Twelve screws hold a bought hatch ring on the deck of a small survey boat, and each needs a durable thread in the hull. That makes 3,600 threads a year.

- Hull: rotomoulded HDPE, skin 3.2 mm thick. Nothing may leak past or through the thread.
- Screw: M4 × 12 countersunk, through a ring flange 4.5 mm thick with 5.5 mm holes.
- Under the flange lies a 4 mm sponge gasket. The ring must come to rest 2.6 mm above the hull's seat, however hard the screw is turned.
- The screws sit 10 mm from the edge of the hatch cut-out.
- Tightening gives about 0.3 N m, or 375 N of pull.
- Fresh water, 0 to 40 °C.

Soft polyethylene holds no M4 thread for long, so the thread is in a brass piece that the hull is moulded round. Brass C360 turns quickly from hexagon bar and does not rust.

The shape below the seat resists two things. A groove 4 mm long and 6.5 in diameter fills with skin and holds against pull. The hexagon, 10 across flats, holds against turning. The round head is 10 mm wide, which leaves 5 mm to the cut-out.

Above the seat stands a collar, 8 in diameter and 2.6 high. The ring lands on it, so the gasket's squeeze is set by metal and not by torque.

The screw engages 7.5 mm. The thread is 9.5 deep from the collar's top and the hole is blind, so no water passes.

The model, in CadQuery:

```python
"""Hatch insert."""

import math
import cadquery as cq

HATCH_INSERT = (4, 10, 11, 9.5, 6.5)
INSERT_HEAD, INSERT_GROOVE, INSERT_COLLAR = 3, 4, (8, 2.6)


def anchor(sizes):
    """What the hull's skin closes round, below z = 0: a round head, a groove against pull and a hexagon against turning."""
    thread, flats, length, depth, waist = sizes
    return (
        cq.Workplane("XY")
        .circle(flats / 2)
        .extrude(-INSERT_HEAD)
        .union(cq.Workplane("XY").circle(waist / 2).extrude(-length))
        .union(
            cq.Workplane("XY", origin=(0, 0, -length))
            .polygon(6, flats / math.cos(math.radians(30)))
            .extrude(length - INSERT_HEAD - INSERT_GROOVE)
        )
    )


PITCH = {4: 0.7, 6: 1}


def tapped(thread, depth):
    """A blind tapped hole down from z = 0, drilled two pitches deeper."""
    core, floor = (thread - PITCH[thread]) / 2, depth + 2 * PITCH[thread]
    return (
        cq.Workplane("XZ")
        .polyline([
            (0, 0),
            (0, -floor - core * math.tan(math.radians(31))),
            (core, -floor),
            (core, -depth),
            (thread / 2, -depth),
            (thread / 2, 0),
        ])
        .close()
        .revolve(360, (0, 0, 0), (0, 1, 0))
    )


thread, flats, length, depth, waist = HATCH_INSERT
result = (
    anchor(HATCH_INSERT)
    .union(cq.Workplane("XY").circle(INSERT_COLLAR[0] / 2).extrude(INSERT_COLLAR[1]))  # the ring seats on this collar
    .cut(tapped(thread, depth).translate((0, 0, INSERT_COLLAR[1])))
)
```
